- This panel carries every supply connection at the back of a welding robot's base. A fitter plugs and unplugs them by hand, and cables get pulled.
- Datum: the robot's middle plane and the floor.
- Base: flat rear face, at least 226 mm wide up to 146 mm high, with an opening 184 mm wide from 18 to 134 mm high. M5 threads at ±102 mm, 16, 76 and 136 mm high.
- Power socket: cut-out 35 × 86 mm, M4 screws at 32 × 103 mm, housing 43 × 113 mm.
- Signal socket: cut-out 35 × 65 mm, M4 screws at 32 × 83 mm, housing 43 × 93 mm.
- Both housings screw on from outside, with no room for nuts behind.
- Welding socket: M24 thread, 34 mm collar. Gas fitting: M14 thread, 24 mm collar. Both have their own nuts inside.
- Needed: 1,000 a year.

With no room for nuts, the sockets' screws need threads in the panel itself. A 4 mm sheet gives the M4 screws 4 mm of thread, nearly six turns, and stays stiff when a plug is pulled. The sheet is drawn in DC01 steel, which is normally rolled only up to 3 mm, so at 4 mm it must be ordered as hot-rolled S235, pickled. It is laser-cut, tapped and powder coated, with the M4 threads plugged to keep the powder out.

The two tall housings stand upright, since the power housing's 113 mm just fits the 116 mm height of the opening. Their centres are 58 mm apart, which leaves 15 mm between them for fingers. The welding socket and the gas fitting share the third column, one above the other and also 58 mm apart, in holes of 24.4 and 14.4 mm.

The plate is 220 × 140 mm and overlaps the opening by 18 mm at the sides and 12 mm above and below. Six 5.5 mm holes take the M5 screws, so the upright sides are held in the middle too.

The part in OpenSCAD (millimetres):

```openscad
// Connector plate, drawn lying flat: x runs to the robot's left from its middle plane, y up from the floor, and z inward from the outer face.

$fn = 96;
eps = 0.01;

CLEARANCE = 5.5;  // M5, ISO 273 medium
THREAD = 4;  // M4

PANEL_SPAN = [-110, 110, 6, 146];
PANEL = 4;
PANEL_BOLTS = grid([-102, 102], [16, 76, 136]);

// on the connector plate
POWER_INLET = [-58, 76];
SIGNAL_INLET = [0, 76];
WELD_INLET = [58, 50];
GAS_INLET = [58, 108];

// heavy-duty housings 16 B and 10 B: length of the cut-out and between the screws
INLET_WIDTH = 35;
POWER_SIZE = [86, 103];
SIGNAL_SIZE = [65, 83];
WELD_INLET_D = 24.4;
GAS_INLET_D = 14.4;

function grid(us, vs) = [for (u = us, v = vs) [u, v]];

// A rounded rectangle.
module oblong(u0, u1, v0, v1, r) {
    translate([u0 + r, v0 + r])
        offset(r = r)
            square([u1 - u0 - 2 * r, v1 - v0 - 2 * r]);
}

module holes(points, d) {
    for (at = points)
        translate([at[0], at[1], -eps])
            cylinder(d = d, h = PANEL + 2 * eps);
}

// The cut-out for a housing, with the threads for its screws.
module inlet(at, size) {
    length = size[0];
    apart = size[1];
    translate(at) {
        translate([0, 0, -eps])
            linear_extrude(PANEL + 2 * eps)
                oblong(-INLET_WIDTH / 2, INLET_WIDTH / 2, -length / 2, length / 2, 2);
        holes(grid([-16, 16], [-apart / 2, apart / 2]), THREAD);
    }
}

difference() {
    linear_extrude(PANEL)
        oblong(PANEL_SPAN[0], PANEL_SPAN[1], PANEL_SPAN[2], PANEL_SPAN[3], 4);

    holes(PANEL_BOLTS, CLEARANCE);
    holes([WELD_INLET], WELD_INLET_D);
    holes([GAS_INLET], GAS_INLET_D);
    inlet(POWER_INLET, POWER_SIZE);
    inlet(SIGNAL_INLET, SIGNAL_SIZE);
}
```
